A sliding door closes each side of a drilling rig's cabin, and the driver must see the ground and the tunnel wall through it. Measure x from the doorway's centre and z from the cabin's underside. The doorway is 794 mm wide, with 16 mm wide seals on the pillars beside it. Tracks above and below leave 15 to 1,738 mm of height. Their roller runners are 700 mm long and weigh 3 kg each, and a 14 mm thick flange on each laps over the door's outer face, with M6 × 20 bolts at x = ±300, 20 mm in from the track's edge. Two panes of 8 mm glass, 730 mm wide, are bonded on from outside, at z = 100 to 670 and 810 to 1,688. A latch handle has an M10 stud and a 44 mm flange. Build 24 a year.

The door is a flat 6 mm S235 sheet, 830 × 1,713 mm. It laps 18 mm over each pillar, which covers the seal, and clears the tracks by 5 mm above and below.

The thickness suits the runner bolts: 20 mm less the 14 mm flange leaves 6 mm of thread. So the four holes are tapped in the sheet itself, and no nuts stand inside.

Two openings, both 670 mm wide, give the view: 818 mm high at eye level and 510 mm high near the floor. The frame round them is 80 mm wide at the sides, enough for bonding the glass. Their corners have a radius of 50 mm, which keeps cracks from starting.

A 200 mm band between the openings keeps the door stiff and holds the handle at z = 740, clear of both panes. With the openings cut, the sheet weighs about 25 kg. The panes add 21 kg and the runners 6 kg, so about 52 kg slides. On rollers with 5% drag that takes some 26 N on the level, still easy by hand. The edges are broken by 0.3 mm.

CAD program (CadQuery, mm):

```python
"""Cabin door, laid flat: y is the height above the cabin's underside (the brief's z), and z runs through the sheet from its middle."""

import cadquery as cq

EDGE_BREAK = 0.3  # on the door's cut edges
CABIN_HEIGHT = 2000
CABIN_FLOOR_T = 15
ROOF_T = 12
PANEL_T = 6
FASCIA = 250
WAIST = 800
DOOR_HALF = 415
HANDLE_AT = (340, 740)
GLASS_TOP = CABIN_HEIGHT - ROOF_T - FASCIA
DOOR_SPAN = (CABIN_FLOOR_T + 5, GLASS_TOP - 5)
TRACK_OUT = 25
RUNNER_BOLTS = (300, 40)
SIDES = (1, -1)


def both(*points):
    return [(s * x, y) for x, y in points for s in SIDES]


def plate(t, half_width, y0, y1, r):
    """A sheet with rounded corners, centred on x and z."""
    return (
        cq.Workplane("XY", origin=(0, (y0 + y1) / 2, 0))
        .box(2 * half_width, y1 - y0, t)
        .edges("|Z")
        .fillet(r)
    )


dressed = True

part = (
    plate(PANEL_T, DOOR_HALF, *DOOR_SPAN, 20)
    .cut(plate(3 * PANEL_T, DOOR_HALF - 80, WAIST + 40, GLASS_TOP - 80, 50))
    .cut(plate(3 * PANEL_T, DOOR_HALF - 80, 130, WAIST - 160, 50))
)

# Chamfers the cut edges on both faces of a sheet, but for its screw holes. It is done with a flap disc, before painting.
if dressed:
    part = part.faces("|Z").edges().chamfer(EDGE_BREAK)

result = (
    part.copyWorkplane(cq.Workplane("XY", origin=(0, 0, PANEL_T / 2)))
    .pushPoints([HANDLE_AT])
    .hole(10)
    .pushPoints(both(*((RUNNER_BOLTS[0], z + s * (RUNNER_BOLTS[1] - TRACK_OUT)) for z, s in zip(DOOR_SPAN, SIDES))))
    .hole(6)
)
```
